When a loadbreak connector is pulled off live, an arc is drawn between its copper rod and the bushing's contact. This part follows the rod through the contact and helps to put the arc out. On closing it enters first and guides the rod.

- Rod: 12.7 mm across; this part butts on its end face (zero).
- Bushing contact and arc tube: suit 12.7 mm; free depth 66 mm ahead of the rod's end.
- Core pin, insulating: 6.35 mm across, from zero to 46 mm, with a groove 4 mm wide and 5.35 mm across that starts 6 mm from its tip. It carries this part.
- At 14.4 kV the arc may strike across about 28 mm on closing; the part must already be guided by the contact by then.
- Ten switchings at 200 A.
- 50,000 a year.

The material does the work here. Acetal gives off gas in an arc, which cools it, and leaves little conducting char behind. A filled white grade is injected straight over the core pin, so the plastic flows into the pin's groove and locks there without a separate fixing.

The follower is 12.7 mm across, flush with the rod, so only a narrow gap is left for the arc in the tube. It is 50 mm long, and its last 4 mm taper to 10 mm to find the opening. When the full diameter enters the contact, the metals are therefore still 46 mm apart, well beyond the 28 mm at which an arc may strike.

The wall round the pin is 3.2 mm, and 4 mm of plastic covers its tip. That even thickness keeps sinks and voids down. The switching duty itself has to be proved by test.

The part in FreeCAD (millimetres):

```python
"""Arc follower."""

import FreeCAD as App
import Part
from FreeCAD import Vector

PROBE_D = 12.7
PIN_D = 6.35
PIN_IN_ROD = 15
PIN_IN_TIP = 46
KEY_END = 6
KEY_W = 4
KEY_D = 5.35
TIP_L, NOSE_L, NOSE_D = 50, 4, 10

X = Vector(1, 0, 0)


def make_core_pin():
    """Alike at both ends: one groove keys the arc follower, the other takes the rod's stake."""
    pin = Part.makeCylinder(PIN_D / 2, PIN_IN_TIP + PIN_IN_ROD, Vector(-PIN_IN_TIP, 0, 0), X)
    for x in (KEY_END - PIN_IN_TIP, PIN_IN_ROD - KEY_END - KEY_W):
        groove = Part.makeCylinder(PIN_D, KEY_W, Vector(x, 0, 0), X)
        groove = groove.cut(Part.makeCylinder(KEY_D / 2, KEY_W, Vector(x, 0, 0), X))
        pin = pin.cut(groove)
    return pin


body = Part.makeCylinder(PROBE_D / 2, TIP_L - NOSE_L, Vector(NOSE_L - TIP_L, 0, 0), X)
nose = Part.makeCone(NOSE_D / 2, PROBE_D / 2, NOSE_L, Vector(-TIP_L, 0, 0), X)
follower = body.fuse(nose).removeSplitter()

tip_edges = [e for e in follower.Edges if abs(e.CenterOfMass.x + TIP_L) < 0.01]
follower = follower.makeFillet(1, tip_edges)

result = follower.cut(make_core_pin())
Part.show(result)
```
